The rear shell of a delivery robot's base must come off backward, with screws driven level from behind. Two of these parts stay on the chassis and receive it.
- Each sits under a flat 3 mm steel wing that has an M5 nut on top. Datum: that nut's axis and the wing's underside.
- The shell's boss, 10.4 mm across, ends in an upright face 16 mm behind the datum, its centre 18 mm below the wing. An M5 screw comes through it.
- Nobody can hold a nut behind the part once the robot is built.
- The two share a pull of 140 N on the shell, straight backward.
- Dry indoor use; 1,000 parts a year.

A level foot under the wing and an upright leg against the boss make an L, laser cut from 3 mm S235 and bent once. The same part serves left and right.

The load is 70 N, 16.5 mm below the middle of the foot: 1.16 N m. The 20 mm wide section has a modulus of 30 mm³, so it sees 39 MPa, and the leg does not visibly give when the shell is pulled.

The leg has a 6.4 mm hole for a self-clinching M5 nut, pressed in from the inner side so that the screw pulls it tighter into the sheet. That settles the nut nobody can hold. The leg runs 9 mm past the hole's centre. The foot has a 5.5 mm hole and reaches 9 mm past its screw.

The part is tumbled and zinc plated before the nut goes in.

CAD program (build123d, mm):

```python
"""Shell bracket. It stays under a wing, whose underside is z = 0, and carries a nut for the rear shell.
The axis of the wing's nut is at x = 0, y = -218. The robot's rear lies toward -y, so BACK points to its front here."""

from build123d import *

SHELL_BOSS_Y = 234
SHELL_BOSS_DROP = 18
PLATE_T = 3
BRACKET_W, BRACKET_SCREW_Y = 20, 218
CLEAR = {3: 3.4, 4: 4.5, 5: 5.5, 6: 6.6}  # ISO 273 medium
CLINCH_M5_HOLE = 6.4
DOWN = (0, 0, -1)
BACK = (0, 1, 0)


def pin(point, way, d, length):
    return Solid.make_cylinder(d / 2, length, Plane(point, z_dir=way))


def bent(plane, points, thick):
    """The section of a bent sheet: points along one face, the metal to their left, inner radii of one thickness."""
    face = [Vector(*p) for p in points]
    ways = [(b - a).normalized() for a, b in zip(face, face[1:])]
    lefts = [Vector(-w.Y, w.X) for w in ways]
    mitres = [lefts[0], *[(a + b) / (1 + a.dot(b)) for a, b in zip(lefts, lefts[1:])], lefts[-1]]
    back = [p + m * thick for p, m in zip(face, mitres)]
    with BuildSketch(plane) as section:
        Polygon(*face, *back[::-1], align=None)
        for k in range(1, len(face) - 1):
            inner, outer = (back[k], face[k]) if ways[k - 1].cross(ways[k]).Z > 0 else (face[k], back[k])
            fillet(section.vertices().sort_by_distance(outer)[0], 2 * thick)
            fillet(section.vertices().sort_by_distance(inner)[0], thick)
    return section.sketch


hole = CLINCH_M5_HOLE

with BuildPart() as bracket:
    extrude(bent(Plane.YZ, [(9 - BRACKET_SCREW_Y, 0), (-SHELL_BOSS_Y, 0), (-SHELL_BOSS_Y, -SHELL_BOSS_DROP - 9)], PLATE_T), BRACKET_W / 2, both=True)
    add([pin((0, -BRACKET_SCREW_Y, 0), DOWN, CLEAR[5], PLATE_T), pin((0, -SHELL_BOSS_Y, -SHELL_BOSS_DROP), BACK, hole, PLATE_T)], mode=Mode.SUBTRACT)

result = bracket.part
```
